- Job: the floating body of a towed river survey float; 100 a year.
- Datum: profiler axis, on the deck. x aft, z up.
- Profiler: 51 mm tube, upright through the hull. Its transducers' upper edges, at z −70, must stand below the bottom.
- Deck plate: 190 × 256 mm, centred on the datum, on four M5 screws at 144 × 216. Under it, nuts stand 2 mm down at 42 mm radius, and a 4 mm sponge ring, 75 mm across, is squeezed to 2.5.
- Towing eyes: M6, at x −285, y ±86 and x 198, y ±136. Each pulls 500 N at up to 45°, 23 mm above the deck.
- Fins: flat on each side, on M5 studs at x 167 and 232, z −26.
- Vent: push-in grommet for a 10 mm hole, with a membrane that passes air and keeps water out.
- Carries 4.65 kg in all, with twice that in buoyancy. Hull mass at most 2.4 kg.
- Room: 850 × 400 mm.
- River water, hot sun, then cold water. Must be visible. Fittings replaceable.

Leaks decide the process. Rotational moulding makes board and well in one skin, and its tool suits 100 a year. Orange HDPE at 4 mm weighs about 2.1 kg.

The hull is 727 × 357 mm at the crease and 64 thick, so the transducers clear the bottom and about 13 litres are displaced. The well is 60 mm wide and flares by 2° to release its core.

Mould pins leave blind sockets for self-tapping inserts, drilled to 7.2 mm for M5 and 9 for M6. The eight deck pins end 6 mm above the outer bottom, so their sleeves fuse with it into pillars that stiffen the flat deck and carry the eyes' pull into both skins. Two 5 mm flutes stiffen the bottom.

A recess 150 mm across and 2.5 deep takes the sponge ring and the nuts while the plate lies on the deck. The sides flare by 3°. A 10 mm hole, high in the tail's notch, takes the membrane vent, which lets the air inside expand and shrink. Left open, the hole would take in water.

CAD program (build123d, mm):

```python
"""Hull."""

import functools
from math import asin, cos, degrees, hypot, radians, sin, sqrt, tan
from build123d import *

BOW, STERN, BEAM = -423, 304, 357
BOW_R, BOW_TURN = 175, 26
SHOULDER_R, SHOULDER_TURN = 105, 50
CORNER_R, TAIL_TURN, NOTCH_R = 27, 29, 170
DEPTH = 64
SHEER_X, SHEER_R = -100, 3900  # the deck falls from here to the bow
ROCKER_R = 3000  # the bottom rises from the same place
BEVEL, DECK_EDGE_R, CREASE_R, BILGE_R = 8, 10, 6, 15
DRAFT = 3  # the sides flare downward
WALL = 4
FLUTE_Y, FLUTE_R, FLUTE_DEEP = 62, 30, 5  # two flutes stiffen the bottom and run out in its rise
WELL_D, WELL_DRAFT, CORNER_ROUND = 60, 2, 6  # the well flares downward
RECESS_D, RECESS_DEEP, RECESS_SLOPE = 150, 2.5, 20  # under the plate, for the gasket and the clinch nuts
VENT_Z = -22
VENT_D = 10
BUSHES = {4: (6.5, 0.75, 8), 5: (8, 1.0, 10), 6: (10, 1.5, 20)}  # self-tapping inserts by their inner thread: outer thread, its pitch, length
PILOT_D = {4: 5.8, 5: 7.2, 6: 9}
PIN_D, PIN_DRAFT = {5: 6.8, 6: 8.8}, 1  # the mould's pins, whose sockets are drilled to the pilot's size
PILOT_OVER, DRILL_POINT = 3, 118  # the hull's pilots are so much deeper than their inserts
KISS = 6  # the deck's pins end so far over the bottom: their sleeves fuse with it into pillars
SIDE_PIN_L = 20
SCREWS_L, SCREWS_W = 144, 216
FIN_X, FIN_Z, KNOB_PITCH = 232, -26, 65
BOW_EYE_X, BOW_EYE_Y, STERN_EYE_X, STERN_EYE_Y = -285, 86, 198, 136


def sind(angle):
    return sin(radians(angle))


def cosd(angle):
    return cos(radians(angle))


def tand(angle):
    return tan(radians(angle))


def plan(inset=0.0):
    """The hull's outline at the crease, drawn in by inset."""
    turned = BOW_TURN + SHOULDER_TURN
    flank_r = (BEAM / 2 - BOW_R * sind(BOW_TURN) - SHOULDER_R * (sind(turned) - sind(BOW_TURN))) / (1 - sind(turned))
    with BuildSketch() as outline:
        with BuildLine():
            nose = JernArc((BOW + inset, 0), (0, -1), BOW_R - inset, BOW_TURN)
            shoulder = JernArc(nose @ 1, nose % 1, SHOULDER_R - inset, SHOULDER_TURN)
            flank = JernArc(shoulder @ 1, shoulder % 1, flank_r - inset, 90 - turned)
            side = Line(flank @ 1, (STERN - CORNER_R, inset - BEAM / 2))
            corner = JernArc(side @ 1, (1, 0), CORNER_R - inset, 90 + TAIL_TURN)
            run = (-(corner @ 1).Y - (NOTCH_R + inset) * sind(TAIL_TURN)) / cosd(TAIL_TURN)
            tail = Line(corner @ 1, corner @ 1 + (corner % 1) * run)
            JernArc(tail @ 1, tail % 1, NOTCH_R + inset, -TAIL_TURN)
            mirror(about=Plane.XZ)
        make_face()
    return outline.sketch


def side_view(z, radius, far):
    """From a line that is level aft at z and curves toward the bow, to the level far."""
    aft, fore = STERN + 60, SHEER_X - BOW + 60
    with BuildSketch(Plane.XZ) as view:
        with BuildLine():
            bend = JernArc((SHEER_X, z), (-1, 0), abs(radius), degrees(asin(fore / radius)))
            Polyline(bend @ 1, ((bend @ 1).X, far), (aft, far), (aft, z), bend @ 0)
        make_face()
    return view.sketch


def under_deck(depth):
    """From the side, all that lies more than depth under the deck line."""
    return side_view(-depth, SHEER_R - depth, -2 * DEPTH)


def over_keel(height):
    """From the side, all that lies more than height over the keel line."""
    return side_view(height - DEPTH, height - ROCKER_R, DEPTH)


def rim_of(face_list):
    """The edges that belong to one of these faces only."""
    edges = [e for f in face_list for e in f.edges()]
    return [e for e in edges if sum(e.is_same(other) for other in edges) == 1]


def facing(part, low, high):
    """The faces whose normal points up by between low and high."""
    return [f for f in part.faces() if low < f.normal_at().Z < high]


@functools.cache
def board(inset=0.0):
    """Deck, bevel, sides and bottom as one solid, drawn in by inset."""
    low = DEPTH + BILGE_R
    with BuildPart() as body:
        extrude(Plane.XY.offset(-low) * plan(inset - (low - BEVEL) * tand(DRAFT)), low + BEVEL, taper=DRAFT)
        extrude(under_deck(inset), BEAM, both=True, mode=Mode.INTERSECT)
        chamfer(rim_of(facing(body, 0.9, 2)), BEVEL - inset * (2 - sqrt(2)))
        fillet(rim_of(facing(body, 0.9, 2)), DECK_EDGE_R - inset)
        fillet(rim_of(facing(body, 0.3, 2)), CREASE_R - inset)
        extrude(over_keel(inset), BEAM, both=True, mode=Mode.INTERSECT)
        fillet(rim_of(facing(body, -2, -0.9)), BILGE_R - inset)
    return body.part


def on_deck(x, y):
    """A place on the deck, z along its normal."""
    slope = degrees(asin(max(SHEER_X - x, 0) / SHEER_R))
    return Pos(x, y, -SHEER_R * (1 - cosd(slope))) * Rot(0, -slope, 0)


def depth_at(x):
    """From the deck to the bottom."""
    run = max(SHEER_X - x, 0)
    return DEPTH - sum(radius - sqrt(radius ** 2 - run ** 2) for radius in (SHEER_R, ROCKER_R))


def on_side(x, hand):
    """A place on the side at the height of the fins' studs, z outward. hand: -1 port, 1 starboard."""
    return Pos(x, hand * (BEAM / 2 - (FIN_Z + BEVEL) * tand(DRAFT)), FIN_Z) * Rot(-hand * (90 - DRAFT), 0, 0)


def up(z):
    return Pos(0, 0, z)


HANDS = (-1, 1)
PLATE_POINTS = [on_deck(a * SCREWS_L / 2, hand * SCREWS_W / 2) for a in (-1, 1) for hand in HANDS]
EYE_POINTS = [on_deck(x, hand * y) for x, y in ((BOW_EYE_X, BOW_EYE_Y), (STERN_EYE_X, STERN_EYE_Y)) for hand in HANDS]
KNOB_POINTS = [on_side(x, hand) for hand in HANDS for x in (FIN_X - KNOB_PITCH, FIN_X)]
NOTCH_X = STERN - CORNER_R - NOTCH_R + (CORNER_R + NOTCH_R) / cosd(TAIL_TURN) - (BEAM / 2 - CORNER_R) * tand(TAIL_TURN)
VENT_POINT = Pos(NOTCH_X - (VENT_Z + BEVEL) * tand(DRAFT), 0, VENT_Z) * Rot(0, 90 - DRAFT, 0)  # high in the tail's notch, where water runs off it
SOCKETS = [*((place, size, depth_at(place.position.X) - KISS) for places, size in ((PLATE_POINTS, 5), (EYE_POINTS, 6)) for place in places),
           *((place, 5, SIDE_PIN_L) for place in KNOB_POINTS)]
DOWN = (Align.CENTER, Align.CENTER, Align.MAX)


def mould_pin(size, length, grow):
    """A tapered pin with a round end, pointing down; grown by a wall, it is the sleeve that melts onto it."""
    tip = PIN_D[size] / 2 - length * tand(PIN_DRAFT)
    with BuildPart() as pin:
        with BuildSketch(Plane.XZ):
            with BuildLine():
                end = CenterArc((0, tip - length), tip + grow, 270, 90 - PIN_DRAFT)
                flank = PolarLine(end @ 1, length, 90 - PIN_DRAFT)
                Polyline(flank @ 1, (0, (flank @ 1).Y), end @ 0)
            make_face()
        revolve(axis=Axis.Z)
    return pin.part


@functools.cache
def hull_body(inset=0.0):
    """The board with its flutes, recess, well and sockets: the room in the mould, or drawn in by a wall, the room in the hull."""
    floor = -RECESS_DEEP - inset
    waist = WELL_D / 2 + inset / cosd(WELL_DRAFT) + inset * tand(WELL_DRAFT)
    with BuildPart() as body:
        add(board(inset))
        with BuildSketch(Plane.YZ.offset(BOW)):
            with Locations([(hand * FLUTE_Y, FLUTE_DEEP - DEPTH - FLUTE_R) for hand in HANDS]):
                Circle(FLUTE_R + inset)
        extrude(amount=STERN - BOW, mode=Mode.SUBTRACT)
        fillet(rim_of([f for f in body.faces().filter_by(GeomType.CYLINDER) if abs((f.radius or 0) - FLUTE_R - inset) < 0.01]), CORNER_ROUND - inset)
        with BuildSketch(Plane.XZ):
            rim = RECESS_D / 2 + inset * tand(RECESS_SLOPE / 2)
            Polygon((0, floor - DEPTH), (waist + DEPTH * tand(WELL_DRAFT), floor - DEPTH), (waist, floor), (rim - RECESS_DEEP / tand(RECESS_SLOPE), floor),
                    (rim + RECESS_DEEP / tand(RECESS_SLOPE), RECESS_DEEP - inset), (0, RECESS_DEEP - inset), align=None)
        revolve(axis=Axis.Z, mode=Mode.SUBTRACT)
        fillet([e for e in body.edges().filter_by(GeomType.CIRCLE) if abs(e.radius - waist) < DEPTH * tand(WELL_DRAFT) and hypot(e.arc_center.X, e.arc_center.Y) < 1], CORNER_ROUND - inset)
        for place, size, length in SOCKETS:
            add(place * mould_pin(size, length, inset), mode=Mode.SUBTRACT)
    return body.part


# One seamless piece of orange, UV-stable polyethylene from a polished mould.
# The well and eight pillars tie the flat deck to the bottom; all sockets are blind, so no fixing pierces the skin
with BuildPart() as hull:
    add(hull_body())
    add(hull_body(WALL), mode=Mode.SUBTRACT)
    for place, size, _ in SOCKETS:
        radius, deep = PILOT_D[size] / 2, BUSHES[size][2] + PILOT_OVER
        with Locations(place):
            Cylinder(radius, 2 * deep, mode=Mode.SUBTRACT)
        with Locations(place * up(-deep)):
            Cone(0, radius, radius / tand(DRILL_POINT / 2), align=DOWN, mode=Mode.SUBTRACT)
    with Locations(VENT_POINT):
        Cylinder(VENT_D / 2, 3 * WALL, mode=Mode.SUBTRACT)

result = hull.part
```
